Background: a driverless vehicle must slow down when it steers sharply. An inductive switch watches the edge of a steel sector that turns with the steering. Full speed is allowed only while the switch senses the sector. This part holds the switch on the steel deck.

Requirements, from the steering axis and the deck's upper face:
- Switch axis radial to the steering axis, 24.8 mm above the deck
- Sensing face at radius 67 mm; the sector's edge runs at 65 mm
- Switch: M12x1, threaded over 42 mm from its face, held and set by two thin nuts, 18 mm across flats
- The steering angle at which it acts must not be adjustable by the user
- No load but the switch's 30 g and a pull on its cable
- 300 a year, indoors

The switch's gap has to be set, but its angle must not be. So the plate has a plain 13 mm hole and no slot. The two nuts move the switch only along its own axis, and nobody can shift the speed limit out of the way. If the switch is backed off too far, it loses the sector and the vehicle stays slow.

It is a flat piece of 6.35 mm S235, laser-cut and welded upright on the deck. One cut gives the hole, the outline and a straight foot, so there is nothing to bend or tap.

The plate is 32 mm wide and reaches 15 mm above the hole's centre, which gives the 18 mm nuts a full seat. Below, the nut's corners stay 14 mm above the deck and leave room for the weld. The upper corners are rounded to 8 mm, because hands and cables pass there. Powder coat protects it with the chassis.

The part in CadQuery (millimetres):

```python
"""Speed lug. It has no slot, so that the speed limit can't be set out of the way.

z = 0 is the deck's upper face. x = 0 is the plate's face towards the steering axis, which stands at x = 85.
"""

import cadquery as cq

T6 = 6.35
T10 = 9.53
CLEAR = {3: 3.4, 4: 4.5, 5: 5.5, 6: 6.6, 8: 9, 10: 11, 12: 13}  # clearance holes
POCKET_H = 60
BELLY = 236
DECK_Z = BELLY + POCKET_H
DECK = DECK_Z + T10
KING_TOP = DECK + 10
CRANK_Z = KING_TOP + 10

height = CRANK_Z + T10 / 2 - DECK
lug = (
    cq.Workplane("YZ")
    .center(0, (height + 15) / 2)
    .rect(32, height + 15)
    .extrude(-T6)
    .edges("|X and >Z")
    .fillet(8)
    .faces(">X")
    .workplane(origin=(0, 0, height))
    .hole(CLEAR[12])
)

result = lug
```
